Please design the one connector that joins flat perforated strips in a school robot kit. Each robot uses twelve, so 120,000 a year.

Take the corner hole as datum. M3 screws pass at (0, 0), (10, 0), (20, 0) and (0, 10), all in z. Strips lie on both faces, 10 mm apart. Another M3 screw crosses along y at x 15, midway between the faces, to hold a strip on edge.

At any of the four z holes, on either face, the pupil may put an ISO 4032 nut (5.5 mm across flats) or a 5.6 mm screw head, sunk below the surface; the nut must not turn. The seat must be 4 mm down, because the kit's 8 mm spacers stand on it too. A 5.6 mm peg, 3.5 long, enters the (0, 10) seat on some blocks.

A screw may pull sideways with 42 N. Neighbouring strips are 12 mm wide.

Pupils will fit this block either way up, so both faces are identical. It is an L of three cells by two, 29 × 19 × 10 mm, with legs 9 mm wide, narrower than the strips.

Each of the four z holes has a hexagonal recess in each face, 5.7 mm across flats and 4 mm deep. It takes nut, screw head, spacer or peg. A 2 mm web remains between the two recesses. A 42 N side pull on a 3 mm screw bears on it with 42 / (3 × 2) = 7 MPa, which is light for ABS.

The cross hole at x 15 runs close to the recesses at 10 and 20. I turn the hexagons in the long leg so that flats, not corners, face it. That leaves about 0.8 mm of wall; corners would leave under 0.5.

At 120,000 a year it is injection moulded, parted at half its thickness with draft both ways. One side core forms the cross hole.

The part in CadQuery (millimetres):

```python
"""Corner block. Corner cell at the origin, long leg along x, short leg along y; both faces take a nut or a screw head."""

import math

import cadquery as cq

PITCH = 10
DRAFT, BORE_DRAFT = 1, -0.55
M3_HOLE = 3.2
BLOCK_W, BLOCK_T, BLOCK_CORNER, BLOCK_EDGE = 9, 10, 1, 0.5
LONG_LEG_CELLS, SHORT_LEG_CELL = [(0, 0), (PITCH, 0), (2 * PITCH, 0)], (0, PITCH)
BLOCK_CELLS = [*LONG_LEG_CELLS, SHORT_LEG_CELL]
CROSS_HOLE_AT = 1.5 * PITCH
RECESS_D, RECESS_MOUTH, RECESS_DEPTH, RECESS_AF = 6.9, 1.2, 4, 5.7


def posts(places, d, z0, z1, draft=DRAFT):
    """Round bosses, or cored holes, d across at z0 and narrowing toward z1."""
    height = abs(z1 - z0)
    end_radius = d / 2 - height * math.tan(math.radians(draft))
    post = cq.Solid.makeCone(d / 2, end_radius, height, cq.Vector(0, 0, z0), cq.Vector(0, 0, z1 - z0))
    return cq.Workplane("XY").pushPoints(places).eachpoint(lambda loc: post.moved(loc), True)


half, top = BLOCK_W / 2, BLOCK_T / 2
outline = (
    cq.Sketch()
    .polygon([
        (-half, -half), (2 * PITCH + half, -half), (2 * PITCH + half, half),
        (half, half), (half, PITCH + half), (-half, PITCH + half), (-half, -half),
    ])
    .vertices()
    .fillet(BLOCK_CORNER)
    .reset()
)
part = (
    cq.Workplane("XY")
    .placeSketch(outline)
    .extrude(top, taper=DRAFT / 2)
    .faces(">Z")
    .edges()
    .fillet(BLOCK_EDGE)
    .cut(posts(BLOCK_CELLS, RECESS_D, top, top - RECESS_MOUTH))
)

recess_top_af = RECESS_AF + 2 * RECESS_DEPTH * math.tan(math.radians(DRAFT))
recess = (
    cq.Workplane("XY", origin=(0, 0, top - RECESS_DEPTH))
    .polygon(6, RECESS_AF, circumscribed=True)
    .workplane(offset=RECESS_DEPTH)
    .polygon(6, recess_top_af, circumscribed=True)
    .loft(ruled=True)
)
for x, y in LONG_LEG_CELLS:
    part = part.cut(recess.translate((x, y, 0)))
part = part.cut(recess.rotate((0, 0, 0), (0, 0, 1), 90).translate((*SHORT_LEG_CELL, 0)))

part = part.mirror("XY", union=True)
part = part.cut(posts(BLOCK_CELLS, M3_HOLE, top - RECESS_DEPTH, RECESS_DEPTH - top, BORE_DRAFT))
cross_hole = cq.Workplane("XZ", origin=(CROSS_HOLE_AT, BLOCK_W, 0)).circle(M3_HOLE / 2).extrude(2 * BLOCK_W)

result = part.cut(cross_hole)
```
